Two side plates, 300 a year, close the reel bay of a feeder trolley and hold the ends of its cross rods. Measured forward from the rearmost base rail thread and up from the base channel, each meets M6 threads in the rail at 0, 150, 325, 465, 585 and 660 mm, 10 mm up; M6 threads in an upright at 537 and 660 mm, 65 and 165 mm up; rods with M5 ends at (496, 186), (154, 149), (326, 189) and (181, 159); and rods with M6 ends at (130, 134), (-73, 124) and (193, 112). The reels put 100 N on each plate, a handle leg bolted at (-73, 124) can bring up to 200 N, and static from the rods must drain to the rail.

All the joints lie in one plane, so this is a flat plate, laser-cut from 3 mm S235 with no bends. The same cut shape serves left and right.

The loads are small for steel. If the whole 200 N push came on one 6 mm bolt, the bearing stress would be 200 / (6 x 3) = 11 MPa. The rods, screwed up between the two plates, hold them upright and at their distance.

The outline follows the holes. Its lower edge stands on the channel, and its upper edge steps and slopes along the rods, leaving roughly 13 to 17 mm above the centres of the five rods nearest to it. At the front it drops lower, since no rod ends there. Corners are rounded to 8 mm, because operators reach past them to load reels.

Holes are 5.5 mm for M5 and 6.6 mm for M6. The plate is powder coated, with bare pads where the rods and the rail bear, so that static can pass.

CAD program (CadQuery, mm):

```python
"""Side plate.

The solid's origin is 235 mm ahead of the rearmost rail thread, level with the top of the base channel.
The places listed below have their heights from the floor, BASE_Z lower.
"""

import cadquery as cq

CLEAR = {3: 3.4, 4: 4.5, 5: 5.5, 6: 6.6, 8: 9}
CASTOR_H = 155
CHANNEL_T = 5
BASE_Z = CASTOR_H + CHANNEL_T
RUNNER_H = 20
SIDE_SCREW_Y = (-235, -85, 90, 230, 350, 425)
UPRIGHT_Y = (287, 440)
UPRIGHT_SCREWS = [(y, z) for y in (302, 425) for z in (225, 325)]
SIDE_T = 3
SIDE_OUTLINE = [(-268, BASE_Z), (UPRIGHT_Y[1], BASE_Z), (UPRIGHT_Y[1], 340), (297, 340), (274, 362), (85, 362),
                (-90, 324), (-322, 295), (-322, 240)]
THICK_RODS = [(261, 346), (-81, 309)]
THIN_RODS = [(91, 349), (-54, 319)]
STACK_RODS = [(-105, 294), (-308, 284), (-42, 272)]
SIDE_SCREWS = [(y, BASE_Z + RUNNER_H / 2) for y in SIDE_SCREW_Y]
RODS = THICK_RODS + THIN_RODS

s = (
    cq.Sketch()
    .polygon(SIDE_OUTLINE + SIDE_OUTLINE[:1])
    .vertices()
    .fillet(8)
    .reset()
    .push(RODS)
    .circle(CLEAR[5] / 2, mode="s")
    .reset()
    .push(SIDE_SCREWS + UPRIGHT_SCREWS + STACK_RODS)
    .circle(CLEAR[6] / 2, mode="s")
    .reset()
)

result = (
    cq.Workplane("YZ", origin=(0, 0, -BASE_Z))
    .placeSketch(s)
    .extrude(SIDE_T / 2, both=True)
)
```
